A laser scanner spins on top of a floor robot. This part shields it from furniture and hands, and moves back 1.5 mm with its carrier ring when it is struck. Heights are from the ring's top face; angles are from the robot's right, about the scanner's axis.

- Ring: three screw holes at radius 36.3, at 30, 150 and 270 degrees. Each has a raised collar with a bore of 5.2. Screws of 2.2 mm come up from below and stand 7.5 out.
- Scanner head: 60 across; its screw heads reach 15.1.
- The laser needs a free view from 0 to 10, all round except at the supports.
- A trim disc, 66.6 x 0.5, is bonded on top.
- Furniture may pass 32 above the ring.
- A hand may press on it with 50 N.
- 200,000 a year, for indoor use.

The view band leaves room only for thin supports, so the guard is a cap on three posts, one over each screw. It is moulded in one piece from PC-ABS, which takes knocks.

The posts are about 5 across and 16.1 high. Each hides roughly 8 degrees of view. They fit the ring's collars and have a 1.75 pilot for the screws. Their inner sides stay at least 2 mm from the head after the 1.5 mm push.

The roof is 2 thick, with its underside at 16.1. That is 1 mm above the head's screws and keeps the whole cap down to 19.5. A skirt 79 across hangs to 10, just above the view. It stiffens the roof's edge and runs into the posts.

The disc lies in a recess of 67 x 0.5 inside a bevelled rim, so its edge can't be caught. How far the roof sags under 50 N, with the disc bonded on, has to be tested against that 1 mm.

The model, in build123d:

```python
"""Turret guard. x to the robot's right, y forward, z up; origin on the floor under the scanner's axis, so the ring's top face is at z = 77.5."""

import math
from functools import cache
from build123d import *

ADD = Mode.ADD
CUT = Mode.SUBTRACT
THIN = 2.0
DRAFT = 0.6
PLAY = 0.2
SMALL_PILOT = 1.75
LEAD_IN, SEAT = 0.3, 2.9  # chamfer at a bore's mouth; how far past it a screw's pilot has its nominal size, or the straight end of a seat that grips
HEIGHT = 97
RING_TOP = 77.5
CAP_R, CAP_Z, DISC_R, DISC_T, DISC_Z, BEVEL_R = 39.5, 87.5, 33.3, 0.5, 95.6, 36
POST_R, POST_D, POST_ANGLES = 36.3, 5, (30, 150, 270)


def polar(r, angle, centre=(0, 0)):
    return centre[0] + r * math.cos(math.radians(angle)), centre[1] + r * math.sin(math.radians(angle))


def outline(points, r=0, grow=0):
    with BuildSketch() as sketch:
        Polygon(*points, align=None)
        if r:
            fillet(sketch.vertices(), r)
        if grow:
            offset(amount=grow, kind=Kind.ARC if r else Kind.INTERSECTION)
    return sketch.sketch


def cored(d, mouth, floor, points=((0, 0),), grips=False):
    """Drafted holes with a lead-in. A screw's pilot has its size near the mouth; a seat that grips ends straight, at its size."""
    r, way, slope = d / 2, math.copysign(1, floor - mouth), math.tan(math.radians(2 * DRAFT if grips else DRAFT))
    wide = r + slope * (abs(floor - mouth) - LEAD_IN - SEAT if grips else SEAT)
    end = [(r, floor - way * SEAT), (r, floor)] if grips else [(wide - slope * (abs(floor - mouth) - LEAD_IN), floor)]
    hole = Solid.revolve(Plane.XZ * outline([(0, mouth), (wide + LEAD_IN, mouth), (wide, mouth + way * LEAD_IN), *end, (0, floor)]).face(), 360, Axis.Z)
    return [hole.translate((x, y, 0)) for x, y in points]


def bore(*sizes, **words):
    add(cored(*sizes, **words), mode=CUT)


def turned(points, mode=ADD, at=(0, 0)):
    """A profile of (radius, z), revolved about the upright axis through at."""
    revolve(Plane((*at, 0), x_dir=(1, 0, 0), z_dir=(0, -1, 0)) * outline(points), Axis((*at, 0), (0, 0, 1)), mode=mode)


POSTS = [polar(POST_R, a) for a in POST_ANGLES]


@cache
def make_turret_guard():
    under = DISC_Z - THIN
    with BuildPart() as guard:
        turned([(0, under), (CAP_R - 2.2, under), (CAP_R - THIN, CAP_Z), (CAP_R + 0.1, CAP_Z), (CAP_R - 0.1, HEIGHT), (BEVEL_R, HEIGHT),
                (DISC_R + PLAY, DISC_Z + DISC_T), (DISC_R + PLAY, DISC_Z), (0, DISC_Z)])
        fillet(guard.edges().group_by(Axis.Z)[-1].sort_by(SortBy.RADIUS)[-1], 1.2)
        post = Solid.make_cone(POST_D / 2 - 0.02, POST_D / 2 + 0.15, under - RING_TOP, Plane((POST_R, 0, RING_TOP)))
        add([post.rotate(Axis.Z, a) for a in POST_ANGLES])
        bore(SMALL_PILOT, RING_TOP, under, POSTS)
    return guard.part


result = make_turret_guard()
```
